A piston lifts this wedge by 19 mm to push three gripper jaws 8 mm outward, and draws them back. With the jaws closed, and measured from the centre line and the floor they slide on, each jaw foot (18 mm high, 120° apart) has a T-recess 22.4 mm wide and 8 mm deep behind lips 8 mm thick and 10 mm apart; it leans inward 8 in 19 as it rises, and its outer face meets the floor at 35 mm. Headroom is 29 mm above the floor and 13 mm below, in a 20 mm wide pocket running 39 mm toward each jaw; a sealed 25 mm bore leads down to the piston, which seats 56 mm under the floor with an M10 screw and a 3 mm pin 9 mm out, between jaws, and pulls with 13,300 N against 8,760 N a jaw; 400 a year.

Head and rod are one piece, so the pull passes through no joint until the piston's screw. It is turned from 16MnCr5, the three hooks are milled, and after case-hardening the rod and flanks are ground, because both slide under load.

Each hook's head is 7.9 mm thick in the 8 mm recess, which leaves 0.05 mm a side, and 19.4 mm wide, which clears the 20 mm pocket. The 7 mm stem leaves room for R1.5 roots between the jaw's lips. The head is 21.5 mm tall, from 12 mm below the floor to 9.5 mm above it. Raised by 19 mm it still has 11 mm of its height behind the lips.

A small vee leaves a lead-in at the lower end of each flank, and the hooks' tips are rounded, so the jaws find their way on. The rod's end is tapered for its seal. Its M10 thread is 20 mm deep; the pull puts 229 MPa on the screw.

CAD program (CadQuery, mm):

```python
"""Wedge hook. z = 0 at the underside of the head."""

import math
import cadquery as cq

PITCH = {3: 0.5, 4: 0.7, 5: 0.8, 6: 1, 8: 1.25, 10: 1.5}
TAP_DRILL = {3: 2.5, 4: 3.3, 5: 4.2, 6: 5, 8: 6.8, 10: 8.5}
DRILL_POINT, HSS_POINT = 140, 118
JAW_ANGLES = (270, 30, 150)
GROOVE_SIDE = 330
JAW_STROKE = 8
PISTON_STROKE = 19
ROD_D = 25
SLOPE = math.degrees(math.atan(JAW_STROKE / PISTON_STROKE))
BODY_H = 127
GUIDE_Z = 96
POCKET_Z = 83
POCKET_REACH = 39
POCKET_END_R = 5.5
BOSS_Z = 65
JAW_PROUD = 1  # the jaw's top stands this far above the gripper's body
JAW_H = BODY_H + JAW_PROUD - GUIDE_Z
HOOK_X = 35  # where the outer face of the jaw's T-recess meets the jaw's sole
HOOK_W, HOOK_T, STEM_W, LIP_T = 19.4, 8, 7, 8
HOOK_PLAY, LIP_ROOM, HOOK_ROOT_R, HOOK_LEAD = 0.05, 0.7, 1.5, 0.5
LIP_GAP = STEM_W + 2 * HOOK_ROOT_R
WEDGE_H, WEDGE_FILLET, WEDGE_Z = 21.5, 20, POCKET_Z + 1  # the lips hold 9.5 of the head's height closed, and 11 open
WEDGE_REACH, WEDGE_END_R = POCKET_REACH - 1, POCKET_END_R - 1  # blunts the hooks' tips, as a lead-in
HOOK_TIP_X = HOOK_X + (GUIDE_Z - WEDGE_Z) * JAW_STROKE / PISTON_STROKE
LEAD_DEPTH = 3 * HOOK_LEAD  # a vee across the lower end of each flank leaves its lead-in
LEAD_X = HOOK_TIP_X - (HOOK_T - HOOK_PLAY) / math.cos(math.radians(SLOPE)) + HOOK_LEAD - LEAD_DEPTH
ROD_PLAY, ROD_LEAD, ROD_LEAD_L, ROD_ROOT_R = 0.06, 0.7, 2, 0.8
HUB_Z = BOSS_Z - PISTON_STROKE
SOCKET_DEPTH = 6
ROD_THREAD_DEPTH = 20
PIN_D = 3
PIN_L = 10
PIN_X = 9
PIN_PROUD = 4
ROD_END_Z = HUB_Z - SOCKET_DEPTH


def turned(angle):
    return cq.Location((0, 0, 0), (0, 0, 1), angle)


def polar(r, angle):
    a = math.radians(angle)
    return r * math.cos(a), r * math.sin(a)


def below(x, y, z=0):
    """A place on a face that looks down."""
    return cq.Location((x, y, z), (1, 0, 0), 180)


def hook_plane(sole_z=0):
    """The sloping face between hook and jaw: x across, y down the slope, z toward the centre line."""
    a = math.radians(SLOPE)
    return cq.Plane(origin=(HOOK_X, 0, sole_z), xDir=(0, 1, 0), normal=(-math.cos(a), 0, -math.sin(a)))


def drill_depth(thread, depth):
    """Full depth of the tap drill under a blind thread."""
    return depth + 3 * PITCH[thread] if thread > 6 else depth + 2


def point_height(d, angle=DRILL_POINT):
    return d / 2 / math.tan(math.radians(angle / 2))


def hole(*steps, point=DRILL_POINT):
    """Cutter for a hole down from z = 0: steps of (diameter, depth) and the drill's point."""
    outline, top = [(0, 0)], 0
    for d, depth in steps:
        outline += [(d / 2, -top), (d / 2, -depth)]
        top = depth
    outline.append((0, -top - point_height(steps[-1][0], point)))
    return revolved(outline)


def tapped(thread, depth):
    return hole((thread, depth), (TAP_DRILL[thread], drill_depth(thread, depth)))


def revolved(outline):
    """A solid of revolution about z from (radius, z) corners."""
    return cq.Workplane("XZ").polyline(outline).close().revolve(360, (0, 0), (0, 1))


def hook_groove(width, height):
    """Cutter along y that stands on z = 0, with rounded corners."""
    return (
        cq.Workplane()
        .box(width, 4 * JAW_H, height, centered=(True, True, False))
        .edges("|Y")
        .fillet(HOOK_ROOT_R)
    )


rod, end = (ROD_D - ROD_PLAY) / 2, ROD_END_Z - WEDGE_Z

# Three-armed head
arm = (
    cq.Workplane()
    .box(WEDGE_REACH, HOOK_W, WEDGE_H, centered=(False, True, False))
    .edges("|Z and >X")
    .fillet(WEDGE_END_R)
)
wedge = cq.Workplane()
for angle in JAW_ANGLES:
    wedge = wedge.union(arm.rotate((0, 0, 0), (0, 0, 1), angle))
wedge = (
    wedge.edges("|Z")
    .filter(lambda e: math.hypot(e.Center().x, e.Center().y) < HOOK_W)
    .fillet(WEDGE_FILLET)
)

outside = cq.Workplane().box(2 * HOOK_W, 4 * WEDGE_H, WEDGE_H).translate((0, 0, HOOK_PLAY - WEDGE_H / 2))
groove = hook_groove(HOOK_W / 2, HOOK_PLAY + LIP_T + LIP_ROOM)

# Lead-in under each flank
leads = (
    cq.Workplane()
    .pushPoints([(LEAD_X, s * (LIP_GAP + HOOK_W / 2) / 2) for s in (-1, 1)])
    .slot2D(HOOK_W / 2 + 2 * LEAD_DEPTH, 2 * LEAD_DEPTH, 90)
    .extrude(LEAD_DEPTH - HOOK_PLAY, taper=45)
)

for angle in JAW_ANGLES:
    slope = turned(angle) * cq.Location(hook_plane(GUIDE_Z - WEDGE_Z))
    wedge = wedge.cut(cq.Workplane(obj=outside.val().moved(slope)))
    for s in (-1, 1):
        place = slope * cq.Location((s * (STEM_W + HOOK_W / 2) / 2, 0, HOOK_T - HOOK_PLAY))
        wedge = wedge.cut(cq.Workplane(obj=groove.val().moved(place)))
    wedge = wedge.cut(leads.rotate((0, 0, 0), (0, 0, 1), angle))

# Rod, with a lead-in for its seal
wedge = wedge.union(revolved([(0, 0), (rod, 0), (rod, end + ROD_LEAD_L), (rod - ROD_LEAD, end), (0, end)]))
wedge = (
    wedge.edges("%CIRCLE")
    .filter(lambda e: abs(e.Center().z) < 1e-6 and abs(e.radius() - rod) < 1e-6)
    .fillet(ROD_ROOT_R)
)
thread_hole = tapped(10, ROD_THREAD_DEPTH).val().moved(below(0, 0, end))
pin_hole = hole((PIN_D, PIN_L - PIN_PROUD), point=HSS_POINT).val().moved(below(*polar(PIN_X, GROOVE_SIDE), end))
wedge = wedge.cut(cq.Workplane(obj=thread_hole)).cut(cq.Workplane(obj=pin_hole))

result = wedge
```
